This lid closes a food tub airtight by squeezing a hollow silicone ring, 4.5 mm across, to 3.5 mm wide and 3.6 mm high on the rim; it lifts right off, and a finger works it with at most 25 N, 2,600 times, at -20 to 100 °C. Measured down from the rim and out from the centre line, the rim is 1.7 mm wide, 45.85 mm out, with 17.35 mm corner radii; ribs 23.5 mm either side of each side's middle have a centring face 47.3 mm out and a step 3.5 mm down; and each side has a catch 34.5 mm wide, its round edge 10.9 mm down and 50.4 mm out, with a lead-in outside it, at 38° and then 52°, to 53 mm and a 32 mm wide pocket behind. The ring pushes up with 26 N a side, three full containers (30 N) stand on top on 1.5 mm feet within a 76 mm square, and 300,000 are needed a year.

Four catches call for four hooks, and a finger needs leverage on each. I mould lid and flaps as one piece of clarified polypropylene, because it can bend at a thin web thousands of times.

Each web is 0.35 mm thick and 1.5 mm long, so folding stretches its skin by 18%. It slopes at 45° as moulded, and once folded its ends line up with the pull. The hook lies 12.3 mm below the hinge and the tip 25.2 mm, so closing against the ring takes 26 × tan(38° + 17°) / 2.04 = 18 N, with 17° for friction.

The hook bar is 31 mm wide, to enter the 32 mm pocket. Its groove seats the catch's edge, and a 0.6 mm barb behind keeps it there if the ring's push is lost. But the lid can sink only 0.1 mm before its skirt lands on the ribs, so flap and catch must spring by 0.5 mm to let that barb past. The 25 N limit leaves 25 × 2.04 / tan(55°) − 26 = 10 N of pull for this, and nothing shows that it is enough. The barb must come down to 0.3 mm before the lid is made. The last 0.2 mm then falls on the rounding of barb and edge, (0.5 + 0.4) × (1 − cos 38°) = 0.19 mm high, where the slope fades, so closing stays close to 18 N. Slides in the mould form that groove.

The ring sits in a channel 3.5 mm wide, between a skirt that the ribs centre and a longer wall that enters the mouth. The top is sunk by 1.5 mm to hold the feet.

CAD program (CadQuery, mm):

```python
"""Lid. The lid with its flaps folded down, or level as it is moulded.

z runs up from the table on which the tub stands; the tub's rim is at z = 116.9.
"""

import math
import cadquery as cq

CORNER_X = 28.5  # as deep as it is wide, and alike on all four sides
BLEND = 0.4  # small radii
DIMPLE_D, DIMPLE_H = 2, 0.6  # the sprues of tub and lid are trimmed here, in place of hot tips
WALL = 1.5
RIM_X = 46.5
RIM_T = 1.7
COLLAR_Z = 106
KEEL_X, KEEL_R = 50.4, 0.4  # the round edge of the tub's catch, called the keel here
LID_WALL = 2
LID_X, LID_Z, BAND_Z, LID_DRAFT, SHOULDER_R = 49.3, 122.5, 118.5, 1, 2.5
SKIRT_X, SKIRT_Z, SKIRT_R = 48.6, 113.5, 0.15
GUIDE_Z, GUIDE_T = 110.5, 1.4  # inner wall that enters the mouth
GROOVE_W, GROOVE_DRAFT = 3.5, 0.5
FIELD_X, FIELD_DEPTH, STEP_SLOPE, STEP_R = 38.5, 1.5, 40, 1
PANEL_X, PANEL_R, PANEL_H = 26, 5, 1
HINGE_X, HINGE_Z, LEDGE_R = 50.4, 119, 2
WEB_T, WEB_L = 0.35, 1.5
WEB_BLEND, WEB_RUN = 0.6, 0.7  # the radius at each end of the web, and the length that it takes
FLAP_X = 52.1  # inner face, latched
FLAP_W, FLAP_L, FLAP_ROUND, FLAP_T = 50, 24.5, 16, 2.2
BORDER_W, BORDER_T, BORDER_R, EDGE_R = 3, 2.7, 0.45, 0.3
NECK_L, BELLY_AT, BELLY_R, HEEL_AT, HEEL_R = 8, 4.4, 7, 1.3, 1
FLARE_AT, FLARE_R, FLARE_ARC = 15.5, 21, 35
RECESS_W, RECESS_AT, RECESS_DEPTH = 36, 1, 1
HOOK_W, HOOK_T, HOOK_R = 31, 2.6, 1
HOOK_L, HOOK_DRAFT, NOSE_SLOPE = 3.45, 8, 45
BARB_H, BARB_R, BACK_SLOPE = 0.6, 0.5, 37  # more than the 0.1 that the lid can sink: even with the lid pressed home it must spring past the keel
SEAL_X = RIM_X - WALL + RIM_T / 2
ROOF_Z = LID_Z - LID_WALL
FIELD_Z = LID_Z - FIELD_DEPTH
WEB_R = WEB_L / (math.pi / 2)  # folded
WEB = cq.Vector(1, -1).normalized()  # its way in (x, z): moulded sloping, so that folded it hangs in line with its load
BELLY = FLAP_X - HINGE_X  # from the web out to the flap's inner face
FLAP_Z = HINGE_Z - WEB_R * math.sqrt(2)  # where the folded web ends
HOOK_AT = FLAP_Z - COLLAR_Z  # from there to the keel
LEVEL_X, LEVEL_Z = HINGE_X + WEB_L * WEB.x, HINGE_Z + WEB_L * WEB.y + BELLY  # the flap as moulded
PARTING_Z = LEVEL_Z + EDGE_R


def lean(height, angle):
    return height * math.tan(math.radians(angle))


def slab(half, z0, z1, draft=0, radius=None):
    """A rounded square at z0 that narrows toward z1."""
    plan = cq.Sketch().rect(2 * half, 2 * half).vertices().fillet(radius or half - CORNER_X).reset()
    return cq.Workplane("XY", origin=(0, 0, z0)).placeSketch(plan).extrude(z1 - z0, taper=draft)


def section(corners):
    """A polygon of (x, y, radius) corners."""
    shape = cq.Sketch().face(cq.Wire.makePolygon([cq.Vector(x, y) for x, y, _ in corners], close=True))
    for x, y, radius in corners:
        if radius:
            shape = shape.reset().vertices(cq.selectors.NearestToPointSelector((x, y, 0))).fillet(radius)
    return shape.reset()


def ring(corners):
    """A section of (x, z, radius) corners, swept round the plan."""
    plan = (
        cq.Workplane("XY")
        .moveTo(SEAL_X, -CORNER_X)
        .lineTo(SEAL_X, CORNER_X)
        .tangentArcPoint((CORNER_X, SEAL_X), relative=False)
        .lineTo(-CORNER_X, SEAL_X)
        .tangentArcPoint((-SEAL_X, CORNER_X), relative=False)
        .lineTo(-SEAL_X, -CORNER_X)
        .tangentArcPoint((-CORNER_X, -SEAL_X), relative=False)
        .lineTo(CORNER_X, -SEAL_X)
        .tangentArcPoint((SEAL_X, -CORNER_X), relative=False)
        .close()
    )
    return cq.Workplane("XZ", origin=(0, -CORNER_X, 0)).placeSketch(section(corners)).sweep(plan)


def bar(corners, width):
    """A section of (x, z, radius) corners, drawn out along y."""
    return cq.Workplane("XZ", origin=(0, width / 2, 0)).placeSketch(section(corners)).extrude(width)


def blade(z0, z1):
    """A layer of the flap between two heights: it runs straight, then flares."""

    def flare(z, angle):
        turn = math.radians(angle)
        return FLARE_AT + (FLARE_R - z) * math.sin(turn), FLARE_R - (FLARE_R - z) * math.cos(turn)

    return (
        cq.Workplane("XZ", origin=(0, FLAP_W, 0))
        .moveTo(0, z0)
        .lineTo(FLARE_AT, z0)
        .threePointArc(flare(z0, FLARE_ARC / 2), flare(z0, FLARE_ARC))
        .lineTo(*flare(z1, FLARE_ARC))
        .threePointArc(flare(z1, FLARE_ARC / 2), (FLARE_AT, z1))
        .lineTo(0, z1)
        .close()
        .extrude(2 * FLAP_W)
    )


def dee(inset):
    """The flap's D-shaped outline."""
    straight, half = FLAP_L - FLAP_ROUND, FLAP_W / 2 - inset
    return (
        cq.Workplane("XY", origin=(0, 0, -FLAP_L))
        .moveTo(0, -half)
        .lineTo(straight, -half)
        .ellipseArc(FLAP_ROUND - inset, half, -90, 90)
        .lineTo(0, half)
        .close()
        .extrude(2 * FLAP_L)
    )


def hook():
    """The bar that snaps under a catch: a groove that seats the keel, a round barb that rises behind it, and a sloping nose."""
    keel, extra = KEEL_X - FLAP_X, 1 / math.cos(math.radians(BACK_SLOPE)) - 1
    valley, peak = HOOK_AT + KEEL_R * extra, HOOK_AT - BARB_H - BARB_R * extra  # before rounding
    run, back = (valley - peak) / lean(1, BACK_SLOPE), HOOK_AT + HOOK_T
    tooth = bar([(peak - BLEND, FLAP_T, 0), (peak - BLEND, RECESS_DEPTH, 0), (peak, RECESS_DEPTH, EDGE_R), (peak, keel + run, BLEND),
                 (valley, keel, EDGE_R), (peak, keel - run, BARB_R), (peak + lean(HOOK_L + keel - run, NOSE_SLOPE), -HOOK_L, BLEND),
                 (back - lean(HOOK_L + RECESS_DEPTH, HOOK_DRAFT), -HOOK_L, BLEND), (back, RECESS_DEPTH, 0)], HOOK_W)
    plan = cq.Sketch().rect(2 * HOOK_T, HOOK_W).vertices().fillet(HOOK_R).reset()
    block = (
        cq.Workplane(cq.Plane(origin=(back - HOOK_T, 0, RECESS_DEPTH), xDir=(1, 0, 0), normal=(0, 0, -1)))
        .placeSketch(plan)
        .extrude(HOOK_L + RECESS_DEPTH, taper=HOOK_DRAFT)
    )
    return tooth.intersect(block)


def on_web(x, z, along, across, radius=0):
    """A corner that lies along the sloping web from (x, z), and above it by `across` half thicknesses."""
    return x + along * WEB.x - across * WEB.y * WEB_T / 2, z + along * WEB.y + across * WEB.x * WEB_T / 2, radius


def flap():
    """One flap lying level: x runs from the web to the tip, and the hook points down."""
    heel = on_web(0, -BELLY, HEEL_AT, -1, HEEL_R)
    end = HOOK_AT + HOOK_T - BLEND
    # plate with a raised, rounded border
    leaf = blade(0, BORDER_T).intersect(dee(0))
    leaf = leaf.cut(blade(FLAP_T, 2 * BORDER_T).intersect(dee(BORDER_W)))
    leaf = leaf.edges("|X").edges(">Z").fillet(BORDER_R)
    leaf = leaf.edges("|X").edges("<Z").fillet(EDGE_R)
    # the neck curves in toward the web, thins, and runs into it with a radius
    leaf = leaf.union(bar([on_web(0, -BELLY, 0, -1), heel, (BELLY_AT, 0, BELLY_R), (NECK_L, 0, 0), (NECK_L, EDGE_R, 0),
                           (HEEL_AT, EDGE_R, 0), on_web(0, -BELLY, 0, 2)], FLAP_W))
    leaf = leaf.cut(bar([on_web(0, -BELLY, -WEB_L, 1), on_web(0, -BELLY, WEB_RUN, 1, WEB_BLEND), (BELLY_AT, BORDER_T, BELLY_R),
                         (NECK_L, BORDER_T, 0), (NECK_L, 2 * BORDER_T, 0), (-WEB_L, 2 * BORDER_T, 0)], 2 * FLAP_W))
    # recess that takes the catch's lip and carries the hook
    leaf = leaf.cut(bar([(RECESS_AT, heel[1], 0), (BELLY_AT + RECESS_DEPTH, RECESS_DEPTH, BELLY_R), (end, RECESS_DEPTH, BLEND),
                         (end + lean(BELLY, HOOK_DRAFT), heel[1], 0)], RECESS_W))
    return leaf.union(hook())


def latch(latched):
    """The ledge on one side of the lid, its web and its flap. Both faces of the ledge run into the web with a radius."""
    root = HINGE_X, HINGE_Z
    arch = on_web(*root, -WEB_RUN, -1, WEB_BLEND)
    back = (LID_X + SKIRT_X) / 2
    side = bar([(back, arch[1] - (arch[0] - back), 0), arch, on_web(*root, 0, -1), on_web(*root, 0, 1), on_web(*root, -WEB_BLEND / 2, 1, WEB_BLEND),
                (LID_X, LID_Z, LEDGE_R), (SEAL_X, LID_Z, 0), (back, ROOF_Z, 0)], FLAP_W)
    web = cq.Workplane(cq.Plane(origin=(HINGE_X, 0, HINGE_Z), xDir=(0, 1, 0), normal=(WEB.x, 0, WEB.y))).rect(FLAP_W, WEB_T)
    if latched:
        web = web.revolve(90, (0, -WEB_R, 0), (1, -WEB_R, 0))
        leaf = flap().rotate((0, 0, 0), (0, 1, 0), 90).translate((FLAP_X, 0, FLAP_Z))
    else:
        web = web.extrude(WEB_L)
        leaf = flap().translate((LEVEL_X, 0, LEVEL_Z))
    return side.union(web).union(leaf)


latched = True

outer, inner = SEAL_X + GROOVE_W / 2, SEAL_X - GROOVE_W / 2
slant, step = lean(ROOF_Z - GUIDE_Z, GROOVE_DRAFT), lean(FIELD_DEPTH, STEP_SLOPE)
plate_x, under_z, under_x = (PANEL_X + FIELD_X) / 2, FIELD_Z - LID_WALL, FIELD_X + LID_WALL / 2

# sunken field for the feet of a stacked tub, with a raised panel
lid = slab(plate_x, under_z, FIELD_Z).union(slab(PANEL_X, FIELD_Z, FIELD_Z + PANEL_H, STEP_SLOPE, PANEL_R))
lid = lid.edges(">Z").fillet(STEP_R)
lid = lid.cut(slab(PANEL_X - LID_WALL / 2, under_z, under_z + PANEL_H, STEP_SLOPE, PANEL_R))
lid = lid.cut(cq.Solid.makeCone(DIMPLE_D / 2, 0, DIMPLE_H, cq.Vector(0, 0, FIELD_Z + PANEL_H), cq.Vector(0, 0, -1)))

# border, shoulder, band and skirt; then the gasket's groove, the inner wall and the underside
lid = lid.union(ring([(plate_x, FIELD_Z, 0), (FIELD_X - step, FIELD_Z, STEP_R), (FIELD_X, LID_Z, STEP_R),
                      (LID_X - lean(LID_Z - PARTING_Z, LID_DRAFT), LID_Z, SHOULDER_R), (LID_X, PARTING_Z, 0),
                      (LID_X - lean(PARTING_Z - BAND_Z, LID_DRAFT), BAND_Z, EDGE_R), (SKIRT_X, BAND_Z, EDGE_R),
                      (SKIRT_X - lean(BAND_Z - SKIRT_Z, GROOVE_DRAFT), SKIRT_Z, SKIRT_R),
                      (outer + slant, SKIRT_Z, SKIRT_R), (outer, ROOF_Z, BLEND), (inner, ROOF_Z, BLEND), (inner - slant, GUIDE_Z, BLEND),
                      (inner - GUIDE_T + slant, GUIDE_Z, BLEND), (inner - GUIDE_T, ROOF_Z, BLEND),
                      (under_x, ROOF_Z, STEP_R), (under_x - step, under_z, STEP_R), (plate_x, under_z, 0)]))
side = latch(latched)
for angle in (0, 90, 180, 270):
    lid = lid.union(side.rotate((0, 0, 0), (0, 0, 1), angle))

result = lid
```
